Two of these parts form the frame of a robot's upper arm, one on each side of a servo. Datum: the servo's output axis is z, x runs across it, in mm.

- Top spacer block, 28 wide: M3 screws at (±9, -45.5).
- Servo: M3 screws at (-19.5, -13) and (-19.5, 11.4).
- Bearing housing, which fills z 42.5 to 58.5 and reaches x = -40: two 4 mm shoulder screws at (-24, 50.5) and (-35, 50.5). They must fix the housing without play. The servo then has to line up with it. The housing's sides are flat only up to x = -17.4; from there its round body, 44 mm across, stands out into the plane of these parts.
- Arm covers: M2.5 screws from outside at (±8, -34.5).
- The servo's cable sockets, x -7.5 to 5.5 and z -20.5 to -9.8, must stay open for plugs.
- The shoulder screws have 5 mm shanks, of which 2 mm enter the housing.
- Peak moment 8.5 N m in the plane, shared by both parts.
- 240 a year, the same part for both sides.

All interfaces lie in one plane, so this is a flat laser-cut plate. The shoulder screws leave 3 mm for its thickness. I use 5052-H32, light and tough enough for a moving arm.

The holes differ by their duty. Those for the housing are cut undersize and reamed to 4.02 mm through the bushes of a jig, to a position of 0.04 mm, so that both shoulder screws enter the housing and locate it. Without the jig the reamer would follow the laser's holes, which can lie 0.1 mm off. Those for the servo are 3.4 mm, which lets it shift until it lines up before its screws are tightened. The cover holes are tapped M2.5.

The outline runs from the 28 mm wide top to a strip along the back of the servo, 21 to 26 mm wide. Beside the housing the strip is 22 mm wide and ends at x = -18, which clears the round body by 0.6 mm. It stops at x = -13.5 beside the servo body, so the sockets stay open.

Half of 8.5 N m bends the strip at the servo screw, where it is about 21 mm wide with a 3.4 mm hole. The stress is about 23 MPa. Since every hole goes right through, the same plate serves either side.

The model, in CadQuery:

```python
"""Link plate. One cheek of the upper arm; its x and y are the servo's x and z."""

import cadquery as cq

SIDES = (1, -1)
UPPER_ARM = 214  # shoulder to elbow
CLEAR = {2: 2.4, 2.5: 2.9, 3: 3.4, 4: 4.5, 5: 5.5, 6: 6.6, 8: 9}
FITTED_HOLE = 4.02
MOUNT_X = -19.5
MOUNT_Z = (-13, 11.4)
MOUNT_HOLES = [(MOUNT_X, z) for z in MOUNT_Z]
HOUSING_Z0 = 42.5
HOUSING_Z1 = 58.5
HOUSING_TAIL = -40
HUB_TOP = 64
HOUSING_HOLES = [(x, (HOUSING_Z0 + HOUSING_Z1) / 2) for x in (-24, -35)]
SHEET = 3
YOKE_WEB = -53
CHEEK_EDGE = -13.5
JOINT_PITCH = HUB_TOP - YOKE_WEB  # from a servo's middle to the axis that its hub carries
STEM_END = 47.5
TWIST_DROP = UPPER_ARM - JOINT_PITCH
LINK_WEB, LINK_HALF, LINK_BLOCK_T = STEM_END - TWIST_DROP, 14, 8
LINK_BLOCK_HOLES = [(s * 9, LINK_WEB + LINK_BLOCK_T / 2) for s in SIDES]
LINK_SCREWS = [(s * 8, LINK_WEB + 15) for s in SIDES]
CHEEK_SIDE = [(-18, HOUSING_Z1), (-18, 24), (CHEEK_EDGE, 18)]
LINK_CHEEK = [(-LINK_HALF, LINK_WEB - 1), (-LINK_HALF, -40), (-34, -20), (HOUSING_TAIL, 24), (HOUSING_TAIL, HOUSING_Z1), *CHEEK_SIDE, (CHEEK_EDGE, -19), (LINK_HALF, -28), (LINK_HALF, LINK_WEB - 1)]

plate = cq.Workplane("XY").polyline(LINK_CHEEK).close().extrude(SHEET)
for d, points in ((CLEAR[3], MOUNT_HOLES + LINK_BLOCK_HOLES), (FITTED_HOLE, HOUSING_HOLES), (2.5, LINK_SCREWS)):
    plate = plate.faces(">Z").workplane(origin=(0, 0, 0)).pushPoints(points).hole(d)

result = plate
```
